A clear cover is wanted for a small needle meter that looks out through a window in an instrument's face.

Measure from the pivot axis and from the meter case's rim, z forward. The case's outline is 66 x 23.5 mm, centred 20.5 above the pivot, with a lobe of 12 mm radius round the pivot; its walls are 1 mm. Inside it a loose dial lies on a ledge with its front at z -1.2 and has to be held down. The needle's top runs at z -0.5; it is 29 mm long, swings 40 degrees to one side and 43 to the other, and its tail sweeps 8.4 mm. The housing's inner side is at z 1.2. Its window is 58.5 x 16 mm, centred 20 above the pivot, and a film recess begins at z 2.6.

The case must stay shut while it is handled before assembly. Users press on the window with up to 100 N. 300,000 a year.

Thumbs will press on it, so the lens is polycarbonate rather than a more brittle clear plastic. One moulding, 1.2 mm thick nearly throughout, does three things.

A flange with the case's outline fills the 1.2 mm between rim and housing, so the meter has no nominal play and a push on the window goes into the case's walls. Under the flange a lip, 1.08 mm wide and 1.2 deep, enters the case 0.1 mm clear of its walls. It reaches exactly to the dial and holds it on its ledge. The lip's inner edge lies 30.07 mm above the pivot, so the needle's tip passes with 1.07 mm to spare.

Four upright crush ribs on the lip's long sides, near the corners, keep the case shut. Each stands 0.2 mm proud of the lip, so that it grips by 0.1. A plain lip with 0.02 mm of grip a side could sit loose: two good mouldings can differ by 0.1 mm across the case's inner width of 21.5 mm, or 0.05 a side, which turns 0.02 of grip into 0.03 of play. The ribs still grip by 0.05 then. Their ends are chamfered, to lead them into the case.

The pane is raised into the window, with 0.2 mm of gap all round, and ends level with the film's recess. That closes the opening without a deep, dust-catching well. The gate sits on the flange, where the housing hides it.

The model, in CadQuery:

```python
"""Meter lens."""

import cadquery as cq

HEIGHT = 30
RIM_Z = 1.5  # the housing's rear rim, above the bench
FACE_Z = RIM_Z + HEIGHT
FACE_WALL = 1.8
UNDER_Z = FACE_Z - FACE_WALL
WINDOW_W, WINDOW_D, WINDOW_Y, WINDOW_R = 58.5, 16, 8.5, 0.4
PIVOT = (0, -11.5)  # where the ticks' lines meet
POINTER_T, POINTER_GAP = 0.2, 0.5
METER_W, METER_D, METER_Y, METER_R, LOBE_R = 66, 23.5, 20.5, 3, 12  # the pointer's tip passes 1 inside the lens's lip
METER_WALL = 1
LENS_T, PANE_RISE, PANE_GAP, DIAL_T = 1.2, 1.4, 0.2, 1
LIP_GAP, LIP_W = 0.1, 1.08  # the lip clears the case's walls, and only its ribs grip
CRUSH_X, CRUSH_R, CRUSH_PROUD, CRUSH_LEAD = 27, 0.5, 0.2, 0.3
LENS_Z = UNDER_Z - LENS_T
POINTER_Z = LENS_Z - POINTER_GAP - POINTER_T
DIAL_Z = POINTER_Z - POINTER_GAP - DIAL_T


def meter_outline(inset):
    x = METER_W / 2 - inset
    low = METER_Y - METER_D / 2 + inset
    high = METER_Y + METER_D / 2 - inset
    corner = METER_R - inset
    lobe = LOBE_R - inset
    neck = 2 + inset
    return (
        cq.Workplane("XY")
        .moveTo(lobe, 0)
        .lineTo(lobe, low - neck)
        .tangentArcPoint((lobe + neck, low), relative=False)
        .lineTo(x - corner, low)
        .tangentArcPoint((x, low + corner), relative=False)
        .lineTo(x, high - corner)
        .tangentArcPoint((x - corner, high), relative=False)
        .lineTo(-x + corner, high)
        .tangentArcPoint((-x, high - corner), relative=False)
        .lineTo(-x, low + corner)
        .tangentArcPoint((-x + corner, low), relative=False)
        .lineTo(-lobe - neck, low)
        .tangentArcPoint((-lobe, low - neck), relative=False)
        .lineTo(-lobe, 0)
        .threePointArc((0, -lobe), (lobe, 0))
        .close()
    )


def window_block(inset, top):
    return (
        cq.Workplane("XY", origin=(0, WINDOW_Y - PIVOT[1], 0))
        .box(WINDOW_W - 2 * inset, WINDOW_D - 2 * inset, top, centered=(True, True, False))
        .edges("|Z")
        .fillet(WINDOW_R)
    )


# the lip is pushed into the case, and holds the dial on its ledge
lip_z = DIAL_Z + DIAL_T - LENS_Z
lip = (
    meter_outline(METER_WALL + LIP_GAP)
    .extrude(lip_z)
    .cut(meter_outline(METER_WALL + LIP_GAP + LIP_W).extrude(lip_z))
)

# crush ribs on the lip's long sides, near the corners; a chamfer leads each into the case
rib_y = METER_D / 2 - METER_WALL - LIP_GAP + CRUSH_PROUD - CRUSH_R
ribs = (
    cq.Workplane("XY", origin=(0, METER_Y, 0))
    .rarray(2 * CRUSH_X, 2 * rib_y, 2, 2)
    .circle(CRUSH_R)
    .extrude(lip_z)
    .edges("<Z")
    .chamfer(CRUSH_LEAD)
)

lens = (
    meter_outline(0)
    .extrude(LENS_T)
    .union(lip)
    .union(ribs)
    .union(window_block(PANE_GAP, LENS_T + PANE_RISE))
    .cut(window_block(PANE_GAP + LENS_T, PANE_RISE))
)

result = lens
```
